Two of these hold a stirring head down on the deck of a water bath. The user undoes them by hand from below to turn the head round.

- Stud: M4 x 0.7, projecting 4.8 mm below the deck, through a 4.5 mm hole.
- Pull on one stud: up to 220 N, when someone leans on the head.
- Tightened with the fingers, to about 300 N·mm.
- A heater flange passes 6.6 mm from the stud's axis.
- The water may stand 15 mm below the deck's underside.
- Steam, wet fingers, detergent.
- 4,000 a year.

Fingers, not a spanner, set the preload: 300 / (0.2 x 4 mm) = 375 N, which exceeds the 220 N pull, so the seat stays closed.

The heater flange limits the radius to 6.6 mm. I take a 10 mm diameter, which leaves 1.6 mm. At 10 mm long, the nut stays 5 mm above the highest water and still gives the fingers something to hold.

It is turned from bar in stainless 303, which cuts freely and stands the steam. Two knurled bands, each 3.5 mm long, give grip when wet, with a 7 mm waist between them. The waist leaves 1.5 mm of wall round the thread.

The M4 thread runs right through, so either end can go on first, and the stud engages over its full 4.8 mm. Both ends have 0.5 mm chamfers.

The model, in CadQuery:

```python
"""Hand nut. Both bands are knurled; they are drawn plain"""

import cadquery as cq

NUT_D, NUT_L, NUT_WAIST, NUT_BAND, EDGE_BREAK = 10, 10, 7, 3.5, 0.5

waist = (
    cq.Workplane("XY")
    .workplane(offset=NUT_BAND)
    .circle(NUT_D)
    .circle(NUT_WAIST / 2)
    .extrude(NUT_L - 2 * NUT_BAND)
)

nut = (
    cq.Workplane("XY")
    .circle(NUT_D / 2)
    .extrude(NUT_L)
    .faces("|Z")
    .edges()
    .chamfer(EDGE_BREAK)
    .cut(waist)
    .faces(">Z")
    .workplane()
    .hole(4)
)

result = nut
```
